Front half of a toy robot's left leg, which swings 50° outward and lifts the toy.
- Datum: toy's mid-plane x = 0, seam with the rear half y = 0 (front is −y), floor z = 0, in mm.
- Hip axis along y at x = 27, z = 62.5. The body stays within 13 of it, but inward of x = 27 it slopes down to x = 21.5, z = 47.
- A flat lever, 4 thick and centred on the seam, comes down from the hip. It has 2.5 holes at (36.5, 45) and (38, 35.5).
- A 2 mm axle runs along y at x = 27, z = 4.2. Its front wheel fills y = −19.5 to −16.
- A separate sole covers everything below z = 9. Its two lugs, 1.5 thick, have screws at x = 34.5 and 51, z = 16.
- An ankle cover has a tab in the seam with a 2.5 hole at (28, 23.5).
- Screws come from the rear.
- Loads: 1.6 N of weight; 0.34 N m when a child twists the leg.
- 200,000 a year.

The leg must grip its lever without play, or the toy wobbles. A boss ends at the lever's face, 2 mm in front of the seam, and takes a screw through the upper hole. A peg passes through the lower hole. They are 9.6 mm apart, so a twist of 0.34 N m puts 35 N on each, and thin ribs tie both to the side walls.

It is an ABS shell with 1.5 mm walls, injection moulded and drafted from the seam. The top is hollowed to a radius of 13 mm about the hip and cut lower at the crotch, so the leg clears the body without a wide gap.

The axle runs in a boss that hangs below the leg's floor on a short web and ends 0.2 mm behind the front wheel. Its hole is 2.1 mm at that end and widens toward the seam, so the axle is held close beside the wheel.

Two more bosses take the sole's screws, and a small peg holds the ankle cover. The shin plate stands 1.2 mm proud as decoration.

Thick spots behind the front wall would show as sink marks. A solid round post under each peg would be about 5 mm thick where it meets the wall, and even one as slim as the peg would be 2.8 mm there with its draft. So each peg and its shoulder are a cross of ribs, about 1.2 mm thick at the wall, which leaves a faint mark at most. The lever's peg is held at both ends, 4 mm apart: its 35 N bend it with 35 × 4 / 8 = 17.5 N mm, which on a section modulus of 0.76 mm³ is 23 MPa, and ABS yields at about 40.

A solid shin plate would make the wall 2.7 mm thick, so it is hollowed from behind to leave 1.5 mm. It ends at z = 42, just below the upper boss, whose foot would thicken it again. The sole's bosses are solid and about 5 mm thick beyond their 17 mm holes, but the sole's toe hides most of their marks.

CAD program (CadQuery, mm):

```python
"""Leg left front."""

import math
import cadquery as cq

WALL = 1.5
DRAFT, BOSS_DRAFT, PIN_DRAFT, RIB_DRAFT = 1, 0.7, 0.6, 0.55
CORNER_R = 0.75
GAP = 0.15  # added to the slots for the sole's lugs, the ankle cap's tab and the lever
FAR = 45  # beyond every skin
LEAD = 0.4
PILOT_D, PILOT_DEPTH = 1.9, 17
BOSS_D = 4.6
PEG_D, PEG_ENTRY = 2.4, 2
TAB, TAB_W = 1.6, 7
# height, left, right, front, rear, fullness
LEG = [(8, 21.6, 60, 38.6, 27, 3.3), (13, 22.3, 60.5, 38.5, 26.4, 3.3), (18, 22.6, 60, 36.7, 24.2, 3.2), (22.5, 22.7, 58.5, 32, 21.5, 3.1), (26.3, 22.7, 56.7, 25, 19.4, 3), (30.5, 22.7, 55.3, 20.6, 17.9, 2.9),
       (37, 22.7, 54, 18.8, 16.6, 2.9), (46, 22.7, 51.8, 17.4, 15.6, 2.8), (55, 23, 47, 15.3, 14.2, 2.6), (65, 24, 37, 12, 12, 2.5)]
HIP = (27, 62.5)
HIP_R = 13
PLAY = 0.2
RIB = 1.2
LEVER = 4
HIP_ANCHORS = [(36.5, 45), (38, 35.5)]
SHAFT_D = 2
FOOT_Z = 9
CROTCH_RELIEF = [(27, 49.6), (19, 43), (19, 70), (27, 70)]
SHIN_PLATE, SHIN_RISE = [(26.8, 28, 2), (48.3, 28, 2), (45.2, 42, 4), (29.1, 42, 4)], 1.2  # it ends below the upper screw's boss
SOLE_SCREWS = [(34.5, 16), (51, 16)]
ANKLE_X = 22.5
ANKLE_Z = 23.5
ANKLE_PEG_X = 28
FOOT_WHEEL_D = 8.4
FOOT_WHEEL_W = 3.5
FOOT_WHEEL_Y = -19.5


def slope(angle):
    return math.tan(math.radians(angle))


def running(lengths):
    """The running total of lengths, from 0."""
    totals = [0]
    for length in lengths:
        totals.append(totals[-1] + length)
    return totals


def reached(values, limit):
    """How many of the rising values lie at or below the limit."""
    return sum(v <= limit for v in values)


def flowing(rows, count):
    """Rows at even steps, on cubic splines through the given ones."""
    steps = [math.hypot(b[0] - a[0], max(abs(v - u) for u, v in zip(a[1:5], b[1:5]))) for a, b in zip(rows, rows[1:])]
    rates = [[(v - u) / h for u, v in zip(a, b)] for a, b, h in zip(rows, rows[1:], steps)]
    slopes = [rates[0], *rates]
    for _ in range(30):
        inner = [[(3 * (h * p + g * q) - h * u - g * v) / (2 * (g + h)) for p, q, u, v in zip(rates[k], rates[k + 1], slopes[k], slopes[k + 2])] for k, (g, h) in enumerate(zip(steps, steps[1:]))]
        slopes = [[(3 * p - u) / 2 for p, u in zip(rates[0], inner[0])], *inner, [(3 * p - u) / 2 for p, u in zip(rates[-1], inner[-1])]]
    starts, out = running(steps), []
    for i in range(count):
        s = i * starts[-1] / (count - 1)
        k = min(reached(starts, s), len(steps)) - 1
        t, h = (s - starts[k]) / steps[k], steps[k]
        out.append([(1 + 2 * t) * (1 - t) ** 2 * a + t * (1 - t) ** 2 * h * p + t * t * (3 - 2 * t) * b + t * t * (t - 1) * h * q for a, b, p, q in zip(rows[k], rows[k + 1], slopes[k], slopes[k + 1])])
    return out


def inset_rows(rows, inset, count):
    """The rows (height, left, right, front, fullness) of a skin that lies inset inside the given one."""
    fine = flowing(rows, 1500)
    heights, way, out = [r[0] for r in fine], math.copysign(1, inset), []
    for row in flowing(rows, count):
        z = row[0]
        here = fine[max(min(reached(heights, z), len(fine)) - 1, 0)]
        near = [(r, math.sqrt(inset ** 2 - (r[0] - z) ** 2)) for r in fine if abs(r[0] - z) < abs(inset)] or [(row, 0)]
        out.append((z, *(sign * way * min(sign * way * r[k] - reach for r, reach in near) for k, sign in ((1, -1), (2, 1), (3, 1))), here[5]))
    return out


def arch(a, b, depth, fullness, lean):
    """Half a superellipse on the chord from a to b, depth along Y, leaning in from the chord for draft."""
    middle, half, bulge = (a + b) * 0.5, (a - b) * 0.5, cq.Vector(0, depth, 0)
    lean = lean * abs(depth) / half.Length
    turns = [k * math.pi / 100 for k in range(101)]
    rise = [math.sin(t) ** (2 / fullness) if 0 < k < 100 else 0 for k, t in enumerate(turns)]
    fine = [middle + half * ((1 - lean * r) * math.copysign(abs(math.cos(t)) ** (2 / fullness), math.cos(t))) + bulge * r for t, r in zip(turns, rise)]
    run = running((q - p).Length for p, q in zip(fine, fine[1:]))
    spots = [(reached(run, s) - 1, s) for s in (run[-1] * k / 12 for k in range(1, 12))]
    points = [a, *(fine[i] + (fine[i + 1] - fine[i]) * ((s - run[i]) / (run[i + 1] - run[i])) for i, s in spots), b]
    ways = [(bulge * way - half * lean).normalized() * (run[-1] / 12) for way in (1, -1)]
    return cq.Edge.makeSpline(points, tangents=ways, parameters=list(range(13)), scale=False)


def leg_skin(inset):
    """The smooth front half of the leg. If it is inset, it reaches past the seam."""
    sections, past = [], 0.2 * max(inset, 0)
    for z, x0, x1, front, fullness in inset_rows(LEG, inset, 22):
        a, b = cq.Vector(x1, past, z), cq.Vector(x0, past, z)
        sections.append(cq.Wire.assembleEdges([arch(a, b, -front - past, fullness, slope(2)), cq.Edge.makeLine(a, b)]))
    return cq.Workplane(obj=cq.Solid.makeLoft(sections))


def along_y(x, y, z, way):
    return cq.Location(cq.Plane((x, y, z), (0.6, 0, 0.8), (0, way, 0)))


def rod(x, z, d, start, stop, draft):
    """A round along Y that is d across at start, and widens by draft."""
    length = abs(stop - start)
    cone = cq.Solid.makeCone(d / 2, d / 2 + length * slope(draft), length)
    return cq.Workplane(obj=cone.moved(along_y(x, start, z, stop - start)))


def pointed(x, z, d, tip, root, draft, lead=LEAD):
    """A post along Y that is d across behind the chamfer on its tip, and widens by draft."""
    length = abs(root - tip)
    section = [(0, 0), (d / 2 - lead, 0), (d / 2, lead), (d / 2 + (length - lead) * slope(draft), length), (0, length)]
    post = cq.Workplane("XZ").polyline(section).close().revolve(360, (0, 0, 0), (0, 1, 0))
    return cq.Workplane(obj=post.val().moved(along_y(x, tip, z, root - tip)))


def rib(x, z, width, height, tip):
    """A rectangular rib that widens from its tip to beyond the front skin."""
    length = FAR + tip
    grow = 2 * length * slope(RIB_DRAFT)
    return cq.Workplane("ZX", origin=(x, -FAR, z)).rect(height + grow, width + grow).extrude(length, taper=RIB_DRAFT)


def under(z):
    """What lies under a floor that has draft to the front and to the rear."""
    edge = z + 50 * slope(BOSS_DRAFT)
    return cq.Workplane("YZ").polyline([(-50, edge), (-50, -5), (50, -5), (50, edge), (0, z)]).close().extrude(70, both=True)


def clipped(feature, outside):
    """The feature, less what lies outside; of it the largest part."""
    return max(feature.cut(outside).solids().vals(), key=lambda s: s.Volume())


def screw_boss(x, z, tip):
    return rod(x, z, BOSS_D, tip, -FAR, BOSS_DRAFT)


def bore(x, z, d, tip, room):
    """A boss's hole, cored from its tip down to the wall of the room, but at most PILOT_DEPTH deep."""
    depths = []
    for dx, dz in ((1, 0), (-1, 0), (0, 1), (0, -1)):
        u, v = x + dx * d / 2, z + dz * d / 2
        line = cq.Edge.makeLine(cq.Vector(u, 0, v), cq.Vector(u, -FAR, v)).intersect(room.val())
        depths.append(-min(p.Y for p in line.Vertices()))
    return rod(x, z, d, tip + 0.01, -min(round(min(depths), 1), PILOT_DEPTH - tip), -PIN_DRAFT)


def peg(x, z, shoulder):
    """A post whose peg passes through a tab or lever; both are a cross of ribs, thinner than the wall they stand on."""
    tip = shoulder + PEG_ENTRY
    post = screw_boss(x, z, -shoulder).union(pointed(x, z, PEG_D - 0.1, tip, -(shoulder + 1), PIN_DRAFT))
    return post.intersect(rib(x, z, 2 * BOSS_D, 0.7, tip + 1).union(rib(x, z, 0.7, 2 * BOSS_D, tip + 1)))


def fan(pivot, radius, first, last):
    """The outline of a sector about a pivot, between two angles."""
    return [pivot, *((pivot[0] + radius * math.cos(a), pivot[1] + radius * math.sin(a)) for a in (math.radians(first + (last - first) * k / 3) for k in range(4)))]


TAB_ROOM = TAB / 2 + 0.05
WHEEL_Z = FOOT_WHEEL_D / 2
AXLE_BOSS_END = FOOT_WHEEL_Y + FOOT_WHEEL_W + PLAY
LEG_SCREWS = [(*HIP_ANCHORS[0], LEVER / 2), *((*p, TAB_ROOM + 0.1) for p in SOLE_SCREWS)]


def hip_hollow(grow=0):
    """The thigh's top follows the pelvis round the hip."""
    relief = (
        cq.Workplane("ZX", origin=(0, -30, 0))
        .polyline([(z, x) for x, z in CROTCH_RELIEF]).close()
        .offset2D(grow + 32 * slope(DRAFT), "intersection")
        .extrude(32, taper=DRAFT)
    )
    return rod(*HIP, 2 * (HIP_R + grow), 2, -30, DRAFT).union(relief)


def axle_boss():
    web = (
        cq.Workplane("XZ", origin=(HIP[0], 0, (WHEEL_Z + FOOT_Z + 1) / 2))
        .rect(WALL + 0.3, FOOT_Z + 1 - WHEEL_Z)
        .extrude(-AXLE_BOSS_END, taper=BOSS_DRAFT)
    )
    return rod(HIP[0], WHEEL_Z, SHAFT_D + 2 * RIB, AXLE_BOSS_END, 0, BOSS_DRAFT).union(web)


def shin_outline(inset=0):
    outline = cq.Wire.makePolygon([cq.Vector(x, z, 0) for x, z, _ in SHIN_PLATE], close=True)
    if inset:
        outline = outline.offset2D(-inset, "intersection")[0]
    return (
        cq.Sketch().face(outline)
        .vertices("<Y").fillet(SHIN_PLATE[0][2] - inset).reset()
        .vertices(">Y").fillet(SHIN_PLATE[2][2] - inset).reset()
    )


def shin_hollow(inset):
    """What lies inset inside the shin plate, open to the leg's room."""
    hollow = cq.Workplane("XZ", origin=(0, -14, 0)).placeSketch(shin_outline(inset)).extrude(10, taper=DRAFT)
    return hollow.intersect(leg_skin(inset - SHIN_RISE))


# the room inside the walls
inner_skin = leg_skin(WALL)
room = (
    inner_skin
    .cut(hip_hollow(WALL), clean=False)
    .cut(under(FOOT_Z + WALL), clean=False)
    .edges().filter(lambda e: e.positionAt(0.5).y < -WALL)
    .fillet(CORNER_R)
)

# the shell, with the shin plate
shin_plate = cq.Workplane("XZ", origin=(0, -5, 0)).placeSketch(shin_outline()).extrude(FAR - 5)
leg = (
    leg_skin(0)
    .union(shin_plate.intersect(leg_skin(-SHIN_RISE)))
    .cut(hip_hollow())
    .cut(under(FOOT_Z))
    .cut(room)
)

# the wheel's axle
leg = leg.union(axle_boss()).cut(rod(HIP[0], WHEEL_Z, SHAFT_D + 0.1, AXLE_BOSS_END, 1, PIN_DRAFT))

# slots for the sole's lugs, the ankle cap's tab and the lever
lug_slots = (
    cq.Workplane("XY", origin=(0, 0, FOOT_Z - 2))
    .pushPoints([(x, 0) for x, _ in SOLE_SCREWS])
    .box(TAB_W + 2 * GAP, TAB + 0.6, 5, centered=(True, True, False))
)
tab_slot = cq.Workplane("XY", origin=(ANKLE_X + 1, 0, ANKLE_Z)).box(4, TAB + 2 * GAP, TAB_W - 1)
lever_slot = cq.Workplane("XZ").polyline(fan(HIP, HIP_R + 3, -81, -42)).close().extrude(LEVER / 2 + GAP, both=True)
leg = leg.cut(lug_slots).cut(tab_slot).cut(lever_slot).cut(shin_hollow(WALL))

# bosses, pegs and the webs that tie them to the side walls
outside = (
    cq.Workplane("XY", origin=(0, -FAR, 0))
    .box(180, FAR - 0.7, 200, centered=(True, False, False))
    .cut(leg_skin(WALL / 2))
    .cut(shin_hollow(WALL / 2))
)
anchors = [*((*p, LEVER / 2) for p in HIP_ANCHORS[1:]), (ANKLE_PEG_X, ANKLE_Z, TAB / 2 + 0.1)]
features = [
    *(screw_boss(x, z, -y) for x, z, y in LEG_SCREWS),
    *(peg(*p) for p in anchors),
    *(rib(x, z, FAR, 0.9, -(LEVER / 2 + 0.5)) for x, z in HIP_ANCHORS),
]
for feature in features:
    leg = leg.union(clipped(feature, outside))

for x, z, y in LEG_SCREWS:
    leg = leg.cut(bore(x, z, PILOT_D, -y, inner_skin))

result = leg
```
